Please design the post on which a shock absorber's lower eye turns, beside a robot's suspension arm. The arm's flat side is the datum; it has an M6 thread, 8.8 deep, square to that face. The eye is 7 wide with a bore of 9.05, and its middle must run 18.7 from the face. An M6 screw with a 12 mm washer will pass through your part into the arm and keep the eye on.

When the wheel hits its stop, the shock pushes across the post with 2.3 kN. The eye rocks by some 12 degrees as the wheel moves. Water, grit and road salt reach it. There is one at each wheel, so 600 a year.

The load stands 18.7 off the arm, which makes 43 N m at the face. A bare M6 screw would bend, so the post needs a wide foot that the screw clamps flat. A foot of 16 with a 6.1 bore has a section modulus of 394 mm³. Flat on the arm it would see 109 MPa and gape: keeping it shut takes 109 MPa × 172 mm² = 18.7 kN, and even a class 12.9 M6 screw gives only about 17.

So the foot stands on a boss of the arm, 9 high. The eye stays 18.7 from the arm's flat side, but the load stands only 9.7 off the joint. Keeping the foot shut then takes 2.3 kN × 9.7 mm / 394 mm³ × 172 mm² = 9.7 kN. A class 12.9 socket cap screw on a hardened washer can be tightened to 16, and the scatter of a torque wrench may leave it at 10, which is just enough.

Against sliding it isn't: at a friction of 0.15, 10 kN holds only 1.5 of the 2.3 kN. The foot may then slip by up to 0.1 and lean on the screw. The other 0.8 kN puts 40 MPa of shear on the screw's 20 mm², which it bears easily, but such slips can work it loose. So its thread is secured with locking adhesive.

The foot is 6 long, which just lets the clamping force spread from the journal to the foot's rim. It ends in a journal of 8.98 by 7.5. The eye turns on that with 0.07 of play and has 0.5 of end float under the washer, so tightening the screw never pinches it. The journal's step carries 2.3 kN × 3.7 mm / 56 mm³ = 152 MPa. The screw also clamps through the journal: 16 kN on its 34 mm² adds 471 MPa, which makes 623. Annealed 303 yields at about 240, and even a usual 10 kN would put 294 on it.

So the post is of 17-4 PH stainless, bought as bar that is already aged to a yield of 1000 MPa. It turns more slowly than 303, but also leaves a journal that needs no coating to wear through. All diameters share one axis, so a lathe makes the post complete from bar.

The boss is asked of the arm's designer: 16 wide and 9 high, with the M6 thread running on through it. The arm doesn't have it yet, and without it the eye would run only 9.7 from the flat side, so the post must not be made before the boss is agreed. Its root takes the full 43 N m, at 109 MPa, and the arm's aluminium 6061-T6 yields at 240 or more. The boss has room only on the shock's side, so the arms come in two hands. Whether the foot stays shut at 2.3 kN, and the screw tight, is still to be tested.

CAD program (CadQuery, mm):

```python
"""Lower eye post, of 17-4 PH stainless aged to a yield of 1000 MPa."""

import cadquery as cq

LEAD = 0.5
SHOCK_POST = (16, 8.98, 7.5, 6.1)
LOWER_FOOT = 6  # stands on the arm's boss, which is 9 high


def turned(*corners):
    """Revolves corners (diameter, z) about Z."""
    return (
        cq.Workplane("XZ")
        .polyline([(diameter / 2, z) for diameter, z in corners])
        .close()
        .revolve(360, (0, 0), (0, 1))
    )


def eye_post_outline(sizes, length):
    foot, journal, reach, _ = sizes
    return [(journal - 0.4, length + reach), (journal, length + reach - 0.2), (journal, length), (foot - 1, length), (foot, length - LEAD), (foot, 0)]


def eye_post(sizes, length):
    """A screw clamps its wide foot, and an eye turns on its journal."""
    *_, reach, bore = sizes
    return turned(*eye_post_outline(sizes, length), (bore, 0), (bore, length + reach))


result = eye_post(SHOCK_POST, LOWER_FOOT)
```
